The drone's body is two thin shells, 0.75 mm thick, that meet edge to edge round the nose. We need a piece inside the right half of that seam to line the shells up and hold them together.

Datum: x out from the centre line, y aft, z from the seam plane. The edge runs through (0, 1), (35, 9), (70, 42), (100, 83), (130, 130), (160, 176), (190, 216), (230, 254) and (263, 275). Measured 12 mm in from the edge, the shells' inner faces lie at z +28 and −18 on the centre line, and at +12 and −10 at the outer end. A matching piece starts 0.1 mm from the centre line on the left.

Air pressure pulls on the seam with about 1 N per 100 mm; handling knocks are worse. −10 to 40 °C, dry. 60 a year.

Glued edge to edge, the shells would share a joint only 0.75 mm wide. A strip that laps 12 mm onto each gives sixteen times that width, and it guides the second shell into line as it closes.

The strip must follow a rounded section that changes all along a curved edge about 390 mm long. Sintered PA12 takes that shape directly; a forming tool for 60 strips a year would hardly pay.

The wall is 0.8 mm. It only has to bridge the seam and hold its shape until the glue sets, and more would be dead weight in the nose. The outer face lies 0.15 mm inside the shells, which leaves room for the glue. The strip starts 0.1 mm from the centre line, so it doesn't push against the left one, and ends at x = 263.

CAD program (FreeCAD, mm):

```python
"""Right nose strip. Here x runs to the left from the centre line, so the strip lies at negative x."""

import math
import FreeCAD as App
import Part
from FreeCAD import Vector

UP, DOWN = 1, -1
BOND = 0.15  # glue line under the skins
RIM = 0.08  # half the glue line between an upper and a lower skin
ROOT = 270
ROOT_LEAD, ROOT_TRAIL = 279, 748
LEAD_SWEEP, TRAIL_SWEEP = 29, 19.3
THICKNESS, REFLEX, REFLEX_AT = 0.10, 0.115, 0.84  # reflexed section of 10 %
SEAM_LAP = 12
SEAM_WALL = 0.8
NOSE_SEAM_X = (0.1, 263)
BODY_LEAD = [(0, 1), (35, 9), (70, 42), (100, 83), (130, 130), (160, 176), (190, 216), (230, 254), (ROOT, ROOT_LEAD)]
BODY_TRAIL = [(0, 1200), (28, 1140), (45, 1067), (62, 976), (80, 881), (100, 810), (130, 760), (170, 737), (220, 734), (ROOT, ROOT_TRAIL)]
CROWN = [(0, 80), (150, 100), (300, 104), (450, 94), (600, 75), (750, 55), (900, 43), (1050, 39), (1200, 39)]
BELLY = [(0, 58), (150, 69), (300, 72), (450, 71), (600, 68), (750, 55), (900, 44), (1050, 39), (1200, 39)]
SHOULDER = {UP: 2.5, DOWN: 2.9}  # how full the body stays before it sinks into the wing
NOSE_ROUND, TAIL_ROUND = {UP: 105, DOWN: 125}, 130
STATIONS = [0, 5, 10, 15, 20, 25, 31, 37, 43, 50, 57, 64, 71, 78, 85, 92, 100, 109, 119, 130, 142, 155, 170, 186, 202, 219, 236, 253, ROOT]


def tan(degrees):
    return math.tan(math.radians(degrees))


def faired(rows, at, first=None, last=None):
    """The value at `at` of a fair curve through rows, with the given slopes at its ends."""
    k = min(max(sum(r[0] <= at for r in rows) - 1, 0), len(rows) - 2)
    rate = lambda i: (rows[i + 1][1] - rows[i][1]) / (rows[i + 1][0] - rows[i][0])

    def slope(i):
        if i == 0:
            return rate(0) if first is None else first
        if i == len(rows) - 1:
            return rate(i - 1) if last is None else last
        before, after = rows[i][0] - rows[i - 1][0], rows[i + 1][0] - rows[i][0]
        return (rate(i - 1) * after + rate(i) * before) / (before + after)

    h = rows[k + 1][0] - rows[k][0]
    t = (at - rows[k][0]) / h
    return (1 - t) ** 2 * ((1 + 2 * t) * rows[k][1] + t * h * slope(k)) + t * t * ((3 - 2 * t) * rows[k + 1][1] + (t - 1) * h * slope(k + 1))


def lead(x):
    return ROOT_LEAD + (abs(x) - ROOT) * tan(LEAD_SWEEP) if abs(x) >= ROOT else faired(BODY_LEAD, abs(x), 0, tan(LEAD_SWEEP))


def trail(x):
    return ROOT_TRAIL + (abs(x) - ROOT) * tan(TRAIL_SWEEP) if abs(x) >= ROOT else faired(BODY_TRAIL, abs(x), 0, tan(TRAIL_SWEEP))


def naca(s):
    """Half the thickness of a NACA four-digit section of unit thickness, at the share s of its chord."""
    return 5 * (0.2969 * s**0.5 - 0.126 * s - 0.3516 * s**2 + 0.2843 * s**3 - 0.1036 * s**4)


def height(x, y, side):
    """How far the inner face of the skin lies above (UP) or below (DOWN) the parting plane."""
    front, back = y - lead(x), trail(x) - y
    if min(front, back) <= 0:
        return 0
    s = front / (front + back)
    chord = ROOT_TRAIL - ROOT_LEAD + (abs(x) - ROOT) * (tan(TRAIL_SWEEP) - tan(LEAD_SWEEP))
    wing = chord * (THICKNESS * naca(s) + side * REFLEX * s * (1 - s) * (REFLEX_AT - s) + 0.004 * s * math.sqrt(1 - s))
    if abs(x) >= ROOT:
        return wing
    share = (1 - (abs(x) / ROOT) ** SHOULDER[side]) ** 6
    pod = faired(CROWN if side == UP else BELLY, y) * math.sqrt(math.tanh(front / NOSE_ROUND[side]) * math.tanh(back / TAIL_ROUND))
    return wing + share * (pod - wing)


def lofted(wires, each):
    """One solid through all sections, lofted `each` steps at a time."""
    faces = [Part.Face(wires[0]), Part.Face(wires[-1])]
    for k in range(0, len(wires) - 1, each):
        faces += Part.makeLoft(wires[k : k + each + 1], False, each == 1, False, 8).Faces
    skin = Part.makeCompound(faces)
    skin.sewShape(1e-4)
    solid = Part.makeSolid(skin.Shells[0])
    if not solid.isValid():
        solid.fix(1e-6, 1e-6, 1e-3)
    return solid


def spaced(a, b, count):
    return [a + (b - a) * k / (count - 1) for k in range(count)]


def spline(points):
    curve = Part.BSplineCurve()
    curve.interpolate(Points=points, Parameters=[float(k) for k in range(len(points))])
    return curve.toShape()


def seam_line(edge, x, out, lap, steps=8):
    """Square to the leading or trailing edge at x: it lies `out` outside the skins' inner face, and runs `lap` along each."""
    foot, way = Vector(x, edge(x), 0), 1 if edge is lead else -1
    along = Vector(0.02, edge(x + 0.01) - edge(x - 0.01), 0).normalize() * way
    inward = Vector(-along.y, along.x, 0)

    def half(side):
        spots = [foot + inward * (lap * share**2) for share in spaced(0, 1, 13)]
        line = spline([Vector(p.x, p.y, side * (RIM + height(p.x, p.y, side))) for p in spots])
        params = [line.getParameterByLength(lap * (k + 1) / steps) for k in range(steps)]
        return [line.valueAt(u) + along.cross(line.tangentAt(u)) * (side * out) for u in params]

    return spline([*half(DOWN)[::-1], foot - inward * out, *half(UP)])


def seam_strip(edge, stations, lap=SEAM_LAP, each=4):
    wires = []
    for x in stations:
        a, b = seam_line(edge, x, -BOND, lap), seam_line(edge, x, -BOND - SEAM_WALL, lap)
        a0, a1 = a.valueAt(a.FirstParameter), a.valueAt(a.LastParameter)
        b0, b1 = b.valueAt(b.FirstParameter), b.valueAt(b.LastParameter)
        wires.append(Part.Wire([a, Part.makeLine(a1, b1), b, Part.makeLine(b0, a0)]))
    return lofted(wires, each)


def make_left_nose_strip():
    return seam_strip(lead, [NOSE_SEAM_X[0], *STATIONS[1:-1], NOSE_SEAM_X[1]])


part = make_left_nose_strip()

result = part.mirror(Vector(0, 0, 0), Vector(1, 0, 0))
Part.show(result)
```
